- Job: lengthens a drone's arm tube out to a motor, and carries the motor's fittings.
- Datum: the rotor axis, square to the tube; distances run inboard unless stated.
- Arm tube: 50 mm outside, ends at 232 mm.
- Fittings round the part, all bored for 53 mm: a clamp 30 mm long at 252, rings 12 mm long at 222 and 84, and the motor mount, 33 mm to each side of the datum.
- Two M5 bolts pass through at the datum, 12 mm to each side of the tube's axis, parallel to the rotor axis.
- A controller lies on the motor's side, its underside 31 mm from the tube's axis. A 22 mm plug rises into it from within the tube at 35°, meeting that underside at 140 mm. A lamp lead enters at 117 mm.
- Outer end: a lamp with a plug 50.2 mm across and 10 mm long, held by an M3 screw from the side.
- Load: 510 N thrust, 30 N m torque.
- 640 a year; outdoors.

Most of the part is a plain pipe: 53 mm outside for its fittings and 50.4 mm inside, so that it slides over the arm tube with room for glue. It is 335 mm long. Inboard it overlaps the tube by 58 mm, and the clamp lies wholly over that overlap, where two walls resist it. Outboard it runs 45 mm past the rotor axis, clear of the mount, to the lamp.

Plug and lamp lead share one slot, 62 x 24 mm with round ends, cut only in the side toward the controller. This is the weak section. Thrust bends it there by 510 N x 0.175 m = 89 N m, and the open ring sees about 55 MPa, which 6061-T6 bears well.

Two 6 mm holes take the mount's bolts through both walls, and a 3.4 mm hole, 5 mm from the end, takes the lamp's screw.

It is sawn from tube. The slot and holes are milled in V-blocks, which hold the thin wall without crushing it.

The part in CadQuery (millimetres):

```python
"""Tip sleeve. The origin is on the tube's axis at the sleeve's inboard end, 290 mm inboard of the rotor axis; x runs outboard, and z toward the controller.
ROTOR_R, TIP_SLEEVE_X and TIP_SLOT_X count outboard from the drone's centre."""

import cadquery as cq

CLEAR = {3: 3.4, 4: 4.5, 5: 5.5, 6: 6.6, 8: 9.0}
ROTOR_R = 1750
SLEEVE_D = 53
TIP_SLEEVE_X, TIP_SLEEVE_L, TIP_SLEEVE_WALL = 1460, 335, 1.3
TIP_SLOT_X, TIP_SLOT = 1606, (62, 24)  # under the controller, for its harness plug and the lamp's lead
MOUNT_BOLT_Y = 12
LAMP_SCREW_IN = 5


def make_tip_sleeve():
    sleeve = (
        cq.Workplane("YZ")
        .circle(SLEEVE_D / 2)
        .circle(SLEEVE_D / 2 - TIP_SLEEVE_WALL)
        .extrude(TIP_SLEEVE_L)
    )
    slot = (
        cq.Workplane("XY")
        .center(TIP_SLOT_X - TIP_SLEEVE_X, 0)
        .slot2D(*TIP_SLOT)
        .extrude(SLEEVE_D)
    )
    mount_holes = (
        cq.Workplane("XY")
        .pushPoints([(ROTOR_R - TIP_SLEEVE_X, s * MOUNT_BOLT_Y) for s in (1, -1)])
        .circle(6 / 2)
        .extrude(SLEEVE_D, both=True)
    )
    lamp_hole = (
        cq.Workplane("XZ")
        .center(TIP_SLEEVE_L - LAMP_SCREW_IN, 0)
        .circle(CLEAR[3] / 2)
        .extrude(-SLEEVE_D)
    )
    return sleeve.cut(slot).cut(mount_holes).cut(lamp_hole)


result = make_tip_sleeve()
```
